This short rod joins a gripper's piston to the fork that works its jaws. It moves 3.7 mm, 20 times a minute over two shifts, through a rod seal and a bronze bush, both for 5 mm. It pulls with up to 145 N and pushes with up to 161 N.

Lengths count from its lower end, which stands in the piston's pilot and is held by an M3 screw from below. With the rod up, the seal's upper edge lies 10.8 mm along it; with the rod down, 14.5 mm.

The fork's underside lies at 15.7 mm. It has a T-slot: a gap 3.7 mm wide between lips 1.3 mm thick, then a room 6 mm wide and 1.55 mm high. The joint must float sideways, so that the fork can't bend the rod, and must stop the rod turning while the piston's screw is tightened. 600 a year.

Sealing decides the surface: a ground and chromed shaft, turned from tempered 42CrMo4. It is 4.95 mm before plating and 18.5 mm long, with chamfered ends.

The fork's T-slot needs a head and a neck. Two milled flats, 3.5 mm apart, make both from the plain bar, so nothing is wider than the shaft. The head is 1.5 mm thick in a 1.55 mm room, which leaves little lost motion, while the neck has 0.2 mm across the gap and slides freely along it. The same flats stop the rod turning.

The neck is 2 mm long and begins 15.0 mm from the lower end. With the rod fully down that is still 0.5 mm beyond the seal, so its edges never reach the lip.

The head bears on the slot's lips over about 2.8 mm²: 145 / 2.8 = 52 MPa, low for this steel. The lower end is tapped M3, 6.5 mm deep.

The part in CadQuery (millimetres):

```python
"""Angular stem."""

import math
import cadquery as cq

BARE_ROD = 50
LEAD = 0.3  # lead-in chamfer
M3 = 3
M3_TAP_DRILL = 2.5
BLOCK_H = 20
ROD_D = 5
CHROME_FIT = 0.05  # off each rod, for its chrome and the running play
ROD_THREAD, ROD_DRILLED = 6.5, 8
STEM_HEAD_T, NECK_AF, NECK_L = 1.5, 3.5, 2  # two flats make a stem's T-head, and hold it while its screw is tightened
FRONT_L = 57.5
PLATE_T = 4
RED_T = 1.5
GLAND_L = 9
WELL_DEPTH = 4.2
PILOT_DEPTH = 2
CUSHION_T = 1.5
RECESS_DEPTH = 0.5
ANGULAR_OVERTRAVEL = 5
TEE_LIP = 1.3
ANGULAR_OPEN = 34
LEVER = 5.5
PLATE_Z = BLOCK_H + BARE_ROD
BODY_Z = PLATE_Z + PLATE_T
RED_Z = BODY_Z + FRONT_L
HEAD_Z = RED_Z + RED_T
CUSHION_PROUD = CUSHION_T - RECESS_DEPTH
STEM_GLAND_L = WELL_DEPTH + GLAND_L
WELL_Z = HEAD_Z - WELL_DEPTH  # fork or crosshead lands here at the end of the closing stroke
GRIP_PISTON_Z = HEAD_Z - STEM_GLAND_L - CUSHION_PROUD
STEM_Z = GRIP_PISTON_Z - PILOT_DEPTH
ANGULAR_SWING = ANGULAR_OPEN + ANGULAR_OVERTRAVEL
LEVER_ANGLE = ANGULAR_SWING / 2  # the lever lies level at half stroke
LEVER_RISE = LEVER * math.sin(math.radians(LEVER_ANGLE))
ANGULAR_STROKE = 2 * LEVER_RISE
FORK_Z = WELL_Z + ANGULAR_STROKE


def turned(section):
    """A solid of revolution about z through (diameter, z)."""
    return (
        cq.Workplane("XZ")
        .polyline([(d / 2, z) for d, z in section])
        .close()
        .revolve(360, (0, 0, 0), (0, 1, 0))
    )


def point_of(drill):
    """Height of the point of a 118 degree drill."""
    return drill / 2 / math.tan(math.radians(59))


def tapped(thread, drill, thread_depth, drilled):
    """A blind tapped hole that runs up from z = 0."""
    return turned([(0, 0), (thread, 0), (thread, thread_depth), (drill, thread_depth), (drill, drilled), (0, drilled + point_of(drill))])


def flats(across, start, length):
    """What two flats, facing along x, take off a rod."""
    return (
        cq.Workplane("XY", origin=(0, 0, start))
        .rarray(across + ROD_D, 1, 2, 1)
        .box(ROD_D, ROD_D, length, centered=(True, True, False))
    )


driver_z = FORK_Z

length = driver_z + TEE_LIP + STEM_HEAD_T - STEM_Z
thread, neck = tapped(M3, M3_TAP_DRILL, ROD_THREAD, ROD_DRILLED), flats(NECK_AF, length - STEM_HEAD_T - NECK_L, NECK_L)

result = (
    cq.Workplane("XY")
    .circle((ROD_D - CHROME_FIT) / 2)
    .extrude(length)
    .edges("%CIRCLE")
    .chamfer(LEAD)
    .cut(thread)
    .cut(neck)
)
```
